- Four equal supports stand between the base plate of a spin coater and the drive plate, which carries the spindle and its motor. They alone set the spindle's height and tilt.
- Datum: spindle axis, top of the base plate. The drive plate's underside lies at 64 mm. The supports stand at x = -38 and 138, y = ±50.
- Both plates have holes for M6: 6.6 mm in the drive plate, 8 mm in the base, so that the unit can shift 1 mm sideways before it is tightened.
- A belt guard 81 mm wide, centred on y = 0, must slide out between the two supports at x = -38.
- An off-centre plate pulls sideways with 58 N, 247 mm above the base, at up to 100 turns a second.
- Dry cabinet. 600 a year.

Length matters more here than strength. The side pull tips the unit over supports 100 mm apart, which gives each one 58 × 247 / 100 / 2 = 72 N, next to nothing for an aluminium bar. But if the pair on one side were 0.1 mm longer, the chuck, 179 mm above the pillars, would move 0.18 mm sideways. So the pillar is a plain turned piece of 6061 bar, faced at both ends to 64 mm and anodised.

The diameter is 16 mm. That leaves 84 mm between opposite pillars for the 81 mm guard; 20 mm bar would leave 80 and block it. It also leaves a seat 3.5 mm wide around the base's 8 mm hole, inside the 0.5 mm chamfer.

The ends have no spigots, because the foot must slide on the base while the unit is being centred. Each end has an M6 thread 14 mm deep.

The model, in OpenSCAD:

```openscad
// Pillar. The origin lies on its own axis, not the spindle's; z = 0 is the top of the base plate.

$fn = 96;

M6 = [6, 1, 5];  // diameter, pitch, core
PILLAR_D = 16;
PILLAR_H = 64;
CHAMFER = 0.5;
eps = 0.01;

// A core hole runs on under the tap's tip.
function core_depth(thread, depth) = depth + round(16 * thread[1]) / 10;

// A blind thread, down from the origin.
module tapped_hole(thread, depth) {
    translate([0, 0, -depth])
        cylinder(d = thread[0], h = depth + eps);
    translate([0, 0, -core_depth(thread, depth)])
        cylinder(d = thread[2], h = core_depth(thread, depth) + eps);
}

module pillar() {
    difference() {
        rotate_extrude()
            polygon([
                [0, 0],
                [PILLAR_D / 2 - CHAMFER, 0],
                [PILLAR_D / 2, CHAMFER],
                [PILLAR_D / 2, PILLAR_H - CHAMFER],
                [PILLAR_D / 2 - CHAMFER, PILLAR_H],
                [0, PILLAR_H]
            ]);
        rotate([180, 0, 0])
            tapped_hole(M6, 14);
        translate([0, 0, PILLAR_H])
            tapped_hole(M6, 14);
    }
}

pillar();
```
